Two cranks in a robot's chest push and pull the rods that tilt its waist, so 200 are needed a year. Each bolts to a drive's flat output, which has a 20 mm pilot 2 mm high, six M4 threads on a 36 mm circle and a 3 mm dowel on the same circle, midway between two threads and opposite the rod; the drive gives 11 N·m, 23 at its peak. The rod's ball stud has an M8 thread 8 mm long and belongs 34 mm from the axis, with the ball's centre 15 mm off the crank's outer face. A fixed finger guard encloses the crank, with 46.5 mm of radius and 10.7 mm of height above the output; the stud passes out through a slot in its face. With the waist fully pitched and rolled at once, the crank has swung 72° from its middle place, where the rod is square to it, and the rod leans 7° more.

With the rod square to it, the crank turns 23 N·m into 23 / 0.034 = 676 N at the ball. At the end of its swing the lever shrinks to 34 × cos 79° = 6.5 mm, and the same torque would load the rod with 23 / 0.0065 = 3.5 kN, five times what is reckoned with here. The designer of the waist's drives is therefore asked for a torque cap that follows the lever, at 676 N times its length: 23 N·m with the rod square to the crank, and 676 × 0.0065 = 4.4 N·m at the end of the swing. A drive can then still push its rod with 676 N at every angle, but never with more, and the crank is drawn for that force. The waist isn't run until this cap is set. The crank is milled from 6061-T6 plate, 8 mm thick, so that the whole M8 thread engages.

Its outline is two discs joined by tangents: 25 mm radius round the output, which leaves metal outside the screws, and 11 mm round the stud. The tip reaches 45 mm and passes the guard with 1.5 mm to spare.

Height is short: only 2.7 mm remain above the crank. Cap heads would strike the guard, so the six M4 × 16 screws are countersunk. The pilot bore centres the crank and the dowel sets its angle.

At 20 mm from the axis, just outside the countersinks, the arm is 37 mm wide, and the rod bends it with only 5 MPa. The ball stands 19 mm off the plate's middle, which twists the arm with 676 × 19 / (0.29 × 37 × 8²) = 19 MPa. Near the end of the swing the rod pulls along the arm instead, and bends it flatwise with 676 × 19 × 6 / (37 × 8²) = 33 MPa. The thread sets the thickness, not the load.

The model, in CadQuery:

```python
"""Waist crank."""

import math
import cadquery as cq

LEAD_IN = 0.4

SCREW_D = 4
CLEARANCE = 4.5
HEAD_D = 2 * 1.12 * SCREW_D

OUTPUT_PCD = 36
PILOT_D = 20
DOWEL_D = 3

WAIST_CRANK, CRANK_T = 34, 8  # crank radius and thickness
STUD_D = 8  # thread


def hull(r0, r1, distance):
    """The outline round two discs, the second one at -distance on the x axis."""
    c = (r0 - r1) / distance
    s = math.sqrt(1 - c**2)
    return (
        cq.Workplane("XY")
        .moveTo(-r0 * c, -r0 * s)
        .threePointArc((r0, 0), (-r0 * c, r0 * s))
        .lineTo(-distance - r1 * c, r1 * s)
        .threePointArc((-distance - r1, 0), (-distance - r1 * c, -r1 * s))
        .close()
    )


def make_waist_crank():
    crank = hull(OUTPUT_PCD / 2 + 7, 11, WAIST_CRANK).extrude(CRANK_T)

    # pilot bore with a lead-in at its mouth
    crank = (
        crank.faces("<Z")
        .workplane(origin=(0, 0, 0))
        .cskHole(PILOT_D, PILOT_D + 2 * LEAD_IN, 90)
    )

    # six countersunk screw holes
    crank = (
        crank.faces(">Z")
        .workplane(origin=(0, 0, 0))
        .polarArray(OUTPUT_PCD / 2, 30, 360, 6)
        .cskHole(CLEARANCE, HEAD_D, 90)
    )

    # dowel hole and the hole for the rod's stud
    crank = (
        crank.faces(">Z")
        .workplane(origin=(0, 0, 0))
        .pushPoints([(OUTPUT_PCD / 2, 0)])
        .hole(DOWEL_D)
    )
    return (
        crank.faces(">Z")
        .workplane(origin=(0, 0, 0))
        .pushPoints([(-WAIST_CRANK, 0)])
        .hole(STUD_D)
    )


result = make_waist_crank()
```
